A 45 kg battery slides sideways out of a machine through an opening in its side frame, and the lower part of that opening needs a removable barrier. The opening is 510 mm long; measure from its rear edge and the floor. The barrier may rise to 114 mm, level with the frame's edge on either side. A side panel lies flat on the frame's outer face and is to hold the barrier by two M6 screws from outside, at 15 and 475 mm along and 97 mm up. The panel is 1.9 mm DC01 sheet and begins 87 mm up; from 83 to 645 mm along, its door opening leaves only a strip 17 mm high below it. The battery's face lies 7.4 mm inside the frame's outer face, and a 4 mm sponge strip, centred 54 mm up, has to be squeezed between battery and barrier. Allow 220 N of sideways push from the battery on rough ground. The yearly need is 300.

The battery's position sets the thickness. With the barrier flush with the frame, so that the panel lies flat over both, 4.76 mm plate leaves 2.7 mm for the 4 mm sponge. That squeezes it enough to take up the battery's play.

The same plate is thick enough to tap M6 directly, so nobody has to reach a nut behind the panel. Taken as a beam between the screws of its two ears, it carries 220 N × 530 mm / 4 = 29 N m, or about 68 MPa, which is little for S355.

The panel alone can't hold the plate, though. The battery pushes 43 mm below the panel's screws, where no panel backs the barrier, and 220 N × 43 mm = 9.5 N m would swing its lower edge outward. The front screw's half of the push alone would bend the panel's strip, taken as fixed at both ends, with 110 N × 170 mm × (392 / 562)² = 9.1 N m, or about 890 MPa, and DC01 yields at 280 MPa at most. So the barrier has an ear at each end: 4.76 mm plate, 50 × 20 mm, welded on its outer face from 65 to 85 mm up, below the panel, and reaching 20 mm over the frame. One M6 × 12 button screw through each ear, into a tapped hole in the frame 10 mm from the opening and 75 mm up, takes the push, and comes out before the panel does. The frame's designer is asked for these tapped holes.

The battery pushes 21 mm below the ears' screws, and each ear's upper edge bears on the frame 10 mm above its screw. That pulls a screw with 110 N × 31 / 10 = 340 N, which is little for M6. The ear itself is bent by 110 N × 11 mm = 1.2 N m, or 16 MPa, and twisted by 110 N × 21 mm = 2.3 N m, or about 18 MPa.

Ears on one face would make a left and a right barrier. A second pair of tapped holes for the panel, 35 and 495 mm along, lets the same barrier serve both sides of the machine, turned end for end.

It is a laser-cut rectangle of 508 × 113 mm with its two ears, painted after welding. A jig with pins through the ears' holes places them. They are welded along the lower edge and the inner end only, for the panel begins 2 mm above them. It stands 1 mm clear at each end and 0.5 mm above the floor, so it comes out freely with the panel after paint and dirt have built up. The corners are rounded to 2 mm.

The part in FreeCAD (millimetres):

```python
"""Sill. X runs forward and Y up from the machine's origin: the opening's rear edge lies at X = -1135, the floor's top at Y = 111.35.
Drawn for the machine's right side, with its outer face toward +Z."""

import FreeCAD as App
import Part
from FreeCAD import Vector

T5 = 4.76
T6 = 6.35
END_PLAY = 0.5
CLEAR = {6: 6.6}
FLOOR_Z = 105
FLOOR_TOP = FLOOR_Z + T6
SILL_X, SILL_TOP, SILL_SCREWS = (-1135, -625), 225, [(-1120, 208), (-660, 208)]  # comes out with the side panel, so that the battery slides out
EAR, EAR_LAP, EAR_Y = (50, 20), 20, FLOOR_TOP + 75  # length and height, reach over the frame, middle; they take the battery's push to the frame
EAR_SCREWS = [(SILL_X[0] - 10, EAR_Y), (SILL_X[1] + 10, EAR_Y)]


def holes(diameter, spots, z=0):
    return [Part.makeCylinder(diameter / 2, T5, Vector(x, y, z)) for x, y in spots]


def blank(x0, x1, y0, y1, radius=1, z=0):
    box = Part.makeBox(abs(x1 - x0), abs(y1 - y0), T5, Vector(min(x0, x1), min(y0, y1), z))
    corners = [e for e in box.Edges if e.BoundBox.ZLength > T5 / 2]
    return box.makeFillet(radius, corners)


sill = blank(SILL_X[0] + 1, SILL_X[1] - 1, FLOOR_TOP + END_PLAY, SILL_TOP, 2)
sill = sill.cut(holes(6, SILL_SCREWS + [(sum(SILL_X) - x, y) for x, y in SILL_SCREWS]))  # the second pair serves on the left side, where it is turned end for end

ears = []
for x, way in zip(SILL_X, (-1, 1)):
    ears.append(blank(x + way * EAR_LAP, x + way * (EAR_LAP - EAR[0]), EAR_Y - EAR[1] / 2, EAR_Y + EAR[1] / 2, z=T5))
sill = sill.fuse(ears)  # the ears, welded on
sill = sill.cut(holes(CLEAR[6], EAR_SCREWS, T5))

result = sill.removeSplitter()
Part.show(result)
```
